On the vertical slide of a cutting head, a thin sheet mast leans forward and holds the fixed end of a drag chain. Its head sways, so tie it back to the slide.

Datum: the slide's flat front face, on the centre line, level with two M5 threads 18 to each side. The slide ends 13 above them. The back of the mast's head is an upright face 54 in front of the slide. Two M5 screws come through chain and mast there, 20 to each side and 54 above the datum, and need threads behind the mast; it has 6.6 holes. Chain and hoses pull up to 50 N in any direction while the head moves at up to 10 m/s². 200 a year.

The tie should weigh little, because it rides on the head. I fold it from 2 mm DC01, 60 mm wide, and zinc plate it.

A lower leg lies on the slide and takes the two M5 screws. Close to the slide's end the sheet leaves it and slopes up to the mast, and an upper leg lies flat on the mast's back. With the leaning mast this closes a triangle, so fore-and-aft pull loads the web mostly along its length. The mast's foot screws lie 218 below the datum. 50 N at the chain's screws, 272 above the foot, puts 50 x 272 / 151 = 90 N on the line between the tie's own screws, which passes 151 from the foot. Along the web, 90 N on 120 mm² is under 1 MPa, but the bends lie 9 off that line: 90 x 9 = 810 N mm on a section modulus of 40 mm³ is 20 MPa. DC01 yields at 140 MPa or more, so the tie holds.

Two millimetres is too thin for a good M5 thread, so two clinch nuts are pressed into the upper leg. The chain's own screws pass through the mast into them, and no extra fastening is needed there. The width leaves 10 mm of sheet outside the nuts' centres.

The part in FreeCAD (millimetres):

```python
"""Mast brace. The chain's screws pass through the mast into its clinch nuts.

The origin lies on the centre line, 57 behind the slide's front face and 380 below its two M5 threads; y points forward, z up.
"""

import FreeCAD as App
import Part
from FreeCAD import Vector

PX = Vector(1, 0, 0)
PY = Vector(0, 1, 0)
CLEARANCE = {2.5: 2.9, 3: 3.4, 4: 4.5, 5: 5.5, 6: 6.6, 8: 9, 10: 11, 16: 18}
CLINCH_HOLE = 6.4


def pair(half, centre=0):
    return (centre - half, centre + half)


CHAIN_HOLES = [(12, y) for y in pair(20)]
SLIDE_Y = (28, 45, 57)
MAST_NECK = Vector(0, 111, 400)
BRACE_W, BRACE_HOLES = 60, [Vector(x, SLIDE_Y[2], 380) for x in pair(18)]  # a brace ties the mast's head back to the slide
SKIN = 2


def holes(places, way, d, depth):
    return [Part.makeCylinder(d / 2, depth, p, way) for p in places]


def folded(path, t, length):
    """Sheet folded along a path, the metal on its left; inside radii of one thickness."""
    face = [Vector(length[0], y, z) for y, z in path]
    ways = [(b - a).normalize() for a, b in zip(face, face[1:])]
    lefts = [PX.cross(w) for w in ways]
    back = [p + (a + b) * (t / (1 + a.dot(b))) for p, a, b in zip(face, [lefts[0]] + lefts, lefts + [lefts[-1]])]
    section = Part.Face(Part.makePolygon(face + back[::-1] + [face[0]]))
    sheet = section.extrude(PX * (length[1] - length[0]))
    for k in range(1, len(path) - 1):
        inner, outer = (back[k], face[k]) if ways[k - 1].cross(ways[k]).x > 0 else (face[k], back[k])
        for corner, r in ((inner, t), (outer, 2 * t)):
            middle = corner + PX * ((length[1] - length[0]) / 2)
            sheet = sheet.makeFillet(r, [e for e in sheet.Edges if e.CenterOfMass.distanceToPoint(middle) < 1e-4])
    return sheet


foot, low = BRACE_HOLES[0].y, BRACE_HOLES[0].z
head, neck = MAST_NECK.y, MAST_NECK.z
MAST_NUTS = [Vector(y, head - SKIN, neck + 22 + x) for x, y in CHAIN_HOLES]

brace = folded([(head - SKIN, neck + 50), (head - SKIN, neck + 22), (foot, low + 14), (foot, low - 12)], SKIN, pair(BRACE_W / 2))
brace = brace.cut(holes(BRACE_HOLES, PY, CLEARANCE[5], SKIN) + holes(MAST_NUTS, PY, CLINCH_HOLE, SKIN))

result = brace
Part.show(result)
```
